The rotor of a small servo motor carries two rows of magnets on iron cores, one core to a row.

- Shaft: 15.97 mm across, with a 5 mm wide key that stands 2 mm out of it.
- Magnets, eight to a row at 45°: inner radius 15.03 mm, 39.5° wide, 8.9 mm long, 1.2 mm thick at the edges. They must find their places without a jig.
- The two rows stand 3.75° to either side of the key's centreline.
- Both cores together are 18 mm long.
- Each passes on half of the 1.91 N m peak torque, at up to 4500 rpm.
- The core closes the magnets' flux.
- Low inertia and low cost matter.
- Two go in each motor, so 40,000 are needed a year.

At 40,000 a year, a short iron ring with a keyway and outside ribs suits pressing and sintering. Ribs and keyway run straight through, so the die forms them, and only the bore is reamed. The magnets turn with the core, so its flux hardly changes and solid iron will do.

The core is 30 mm across and 9 mm long. Eight ribs, 1.2 mm wide and 0.7 mm high, part the magnets. The gap between neighbours is 1.44 mm, so about 0.1 mm is left on each side, and the ribs stay below the 1.2 mm edges.

The poles stand 3.75° off the keyway. Turned over, the same core puts its row 3.75° to the other side, so one die makes both. The keyway reaches 2.3 mm beyond the bore, 0.3 mm over the key, and leaves 4.7 mm of iron above it. Chamfers of 0.4 mm at both ends lead the shaft in either way round.

CAD program (CadQuery, mm):

```python
"""Rotor core."""

import cadquery as cq

LEAD_IN = 0.4
SHEETS = 36
SHEET_T = 0.5
STACK_L = SHEETS * SHEET_T
SLOT_R = 0.3
POLES, STAGGER = 8, 7.5
CORE_D = 30
CORE_BORE = 16
CORE_L = STACK_L / 2
CORE_RIB_W, CORE_RIB_H = 1.2, 0.7
KEY_W = 5
HUB_KEY_DEPTH = 2.3


def core_body():
    """Ribs part the magnets. The poles stand half the stagger off the keyway, so that a second core, turned over, completes it."""
    rib = (
        cq.Workplane("XY")
        .box(2 * CORE_RIB_H, CORE_RIB_W, CORE_L, centered=(True, True, False))
        .edges("|Z")
        .fillet(SLOT_R)
        .val()
    )
    ribs = (
        cq.Workplane("XY")
        .polarArray(CORE_D / 2, STAGGER / 2 + 180 / POLES, 360, POLES)
        .eachpoint(lambda loc: rib.moved(loc))
    )
    return cq.Workplane("XY").circle(CORE_D / 2).extrude(CORE_L).union(ribs)


def core_hole(d):
    """The bore, with a lead-in at both ends, and its keyway."""
    bore = (
        cq.Workplane("XZ")
        .polyline([
            (0, 0),
            (d / 2 + LEAD_IN, 0),
            (d / 2, LEAD_IN),
            (d / 2, CORE_L - LEAD_IN),
            (d / 2 + LEAD_IN, CORE_L),
            (0, CORE_L),
        ])
        .close()
        .revolve(360, (0, 0), (0, 1))
    )
    keyway = (
        cq.Workplane("XY")
        .box(CORE_BORE / 2 + HUB_KEY_DEPTH, KEY_W, CORE_L, centered=(False, True, False))
        .edges("|Z")
        .fillet(SLOT_R)
    )
    return bore, keyway


bore, keyway = core_hole(CORE_BORE)
result = core_body().cut(keyway).cut(bore)
```
